Twelve power transistors on an upright board switch a battery's current, and their heat must go into still air inside a slotted case. They stand in two columns 25 mm apart, six to a column at 14 mm pitch, covering 35.4 × 79.9 mm; their tops are 2.3 mm off the board. A soft pad, 2 mm thick when free, lies on them. Four M3 screws come through the board and 4 mm spacers, 6 across, on a pattern 52.5 wide and 82 high about the same centre. The switch loses about 2.4 W steadily and 10 W for five minutes, in air at up to 45 °C. Cables cross 50 mm in front of the transistors. Yearly need: 4,000.

Still air needs surface and an upward path, so the fins run vertically. A 6063 extrusion gives that shape; it is sawn to 92 mm, drilled and tapped.

Nine fins, 22 high, offer about 0.04 m². At some 5 W/m²K that sheds 0.2 W/K, so 2.4 W raises it by about 12 K. The peak goes into the metal: 156 g stores 140 J/K, and 10 W over 300 s adds at most 22 K. Both figures are estimates to be tested.

The base is 62 wide and 5 thick, covers all the transistors and takes the full face of the spacers. On 4 mm spacers it squeezes the pad from 2 to 1.7.

At 7.5 mm fin pitch, the 52.5 mm screw pattern is seven pitches, so the tapped holes come out midway between fins. The fins taper from 2 to 1.2 mm, with rounded tips. Sharp roots would be hard on the extrusion die, so the sixteen corners between the fins have a 1 mm radius. That leaves 3.5 mm of flat floor in each gap, enough for the M3 holes.

CAD program (FreeCAD, mm):

```python
"""Heat sink, an extrusion along y, which points up once it is mounted.

The origin is the middle of the face that lies on the pad; the fins rise from the base toward +z, away from the board.
"""

import FreeCAD as App
import Part
from FreeCAD import Vector

SINK_W = 62
SINK_L = 92
SINK_BASE = 5
FIN_H, FIN_ROOT, FIN_TIP, FINS = 22, 2, 1.2, 9
FIN_ROOT_R = 1
FIN_TIP_R = 0.5
SINK_SCREWS = (52.5, 82)

top = SINK_BASE + FIN_H
pitch = (SINK_W - FIN_ROOT) / (FINS - 1)

# Section, from the underside up and back over the fins from right to left
points = [(-SINK_W / 2, 0), (SINK_W / 2, 0)]
for i in reversed(range(FINS)):
    x = (i - (FINS - 1) / 2) * pitch
    points += [
        (x + FIN_ROOT / 2, SINK_BASE),
        (x + FIN_TIP / 2, top),
        (x - FIN_TIP / 2, top),
        (x - FIN_ROOT / 2, SINK_BASE),
    ]
points.append(points[0])

section = Part.Face(Part.makePolygon([Vector(x, -SINK_L / 2, z) for x, z in points]))
sink = section.extrude(Vector(0, SINK_L, 0))

# Long edges of the heels and the fin tips
lengthwise = [e for e in sink.Edges if e.BoundBox.YLength > SINK_L / 2]
heels = [e for e in lengthwise if abs(e.CenterOfMass.z) < 0.01]
tips = [e for e in lengthwise if abs(e.CenterOfMass.z - top) < 0.01]
sink = sink.makeFillet(FIN_TIP_R, heels + tips)

# Long edges of the corners between the fins; the outer flanks of the last fins have none
roots = [
    e
    for e in sink.Edges
    if e.BoundBox.YLength > SINK_L / 2
    and abs(e.CenterOfMass.z - SINK_BASE) < 0.01
    and abs(e.CenterOfMass.x) < (SINK_W - FIN_ROOT) / 2
]
sink = sink.makeFillet(FIN_ROOT_R, roots)

holes = [
    Part.makeCylinder(3 / 2, SINK_BASE, Vector(x * SINK_SCREWS[0] / 2, y * SINK_SCREWS[1] / 2, 0))
    for x in (-1, 1)
    for y in (-1, 1)
]
sink = sink.cut(holes)

result = sink
Part.show(result)
```
